- Carries the electronics inside a mobile robot, about 0.9 kg in all, above the battery.
- Positions in mm from the robot's centre, x right, y forward.
- Slides in from the rear between side plates at x = ±149, with its equipment on. The front wall is at y = 149; leads need the space behind y = −90.
- Rests on four blocks with M4 threads at x = ±143, y = −60 and 95.
- M3 screws from below: computer (±47.5, 72); fuse block (118, ±30); junction box (−118, −23) and (−118, 13); radio receiver (−122, 47) and (−122, 89); circuit board (±55, 0) and (±55, −70).
- Leads rise at (±80, ±62), (71, −30), (71, −8), (105, 100) and (−86, 10), each in a grommet for a 16 mm hole.
- Dry indoor air; 50 a year.

The load is light and the underside of a circuit board is close by, so I choose an insulating sheet: 3 mm phenolic laminate, routed.

It measures 297 × 231 mm. The width leaves 0.5 mm at each side, so it slides in without jamming. The front edge stops 3 mm short of the wall, and the rear edge at y = −85 leaves the leads their space. Corners are rounded to 4 mm.

As a strip between the blocks, 286 mm apart, with all 9 N in the middle, it bends to about 9 × 286 / 4 / 346 = 2 N/mm². Sag is around 1 mm at 7 GPa. Thicker sheet would gain nothing.

Equipment holes are 3.4 mm and the block holes 4.5 mm. The eight lead holes are all 16 mm, for one size of grommet.

CAD program (CadQuery, mm):

```python
"""Shelf. Carries computer, controller, stop receiver and fuse block"""

import cadquery as cq

CLEAR = {2: 2.4, 3: 3.4, 4: 4.5, 5: 5.5}
SIDES = (-1, 1)
SHEET = 3
HALF = 149  # to the side plates' inner faces
SHELF_REAR = -85
SHELF_FRONT = 146
BLOCK = 12
SHELF_BLOCKS_Y = (-60, 95)
BLOCK_X = HALF - BLOCK / 2
GROMMET_HOLE = 16
MOTOR_LEAD_X, MOTOR_LEAD_Y = 80, 62
FLOOR_GROMMETS = [(sx * MOTOR_LEAD_X, sy * MOTOR_LEAD_Y) for sy in SIDES for sx in SIDES]
SHELF_GROMMETS = [*FLOOR_GROMMETS, (71, -30), (71, -8), (105, 100), (-86, 10)]
COMPUTER_AT = (0, 72)
COMPUTER_HOLES = 95
FUSE_BLOCK_AT = (118, 0)
FUSE_BLOCK_HOLES = 60
SPLITTER_AT = (-118, -5)
SPLITTER_HOLES = 36
RECEIVER_AT = (-122, 68)
RECEIVER_HOLES = 42
BOARD_AT = (0, -35)
BOARD_HOLES = (110, 70)


def grid(x_pitch, y_pitch, at=(0, 0)):
    return [(at[0] + sx * x_pitch / 2, at[1] + sy * y_pitch / 2) for sy in SIDES for sx in SIDES]


def pair(x_pitch, y_pitch, at=(0, 0)):
    return [(at[0] + s * x_pitch / 2, at[1] + s * y_pitch / 2) for s in SIDES]


def both_sides(holes):
    return [(s * x, y) for s in SIDES for x, y in holes]


SHELF_BLOCKS = both_sides([(BLOCK_X, y) for y in SHELF_BLOCKS_Y])
SHELF_SCREWS = [*pair(COMPUTER_HOLES, 0, COMPUTER_AT), *pair(0, FUSE_BLOCK_HOLES, FUSE_BLOCK_AT), *pair(0, SPLITTER_HOLES, SPLITTER_AT), *pair(0, RECEIVER_HOLES, RECEIVER_AT),
                *grid(*BOARD_HOLES, BOARD_AT)]


plate = (
    cq.Workplane("XY")
    .center(0, (SHELF_REAR + SHELF_FRONT) / 2)
    .rect(2 * HALF - 1, SHELF_FRONT - SHELF_REAR)
    .extrude(SHEET)
    .edges("|Z")
    .fillet(4)
    .faces(">Z")
    .workplane(origin=(0, 0, SHEET))
    .pushPoints(SHELF_BLOCKS)
    .hole(CLEAR[4])
    .pushPoints(SHELF_SCREWS)
    .hole(CLEAR[3])
    .pushPoints(SHELF_GROMMETS)
    .hole(GROMMET_HOLE)
)

result = plate
```
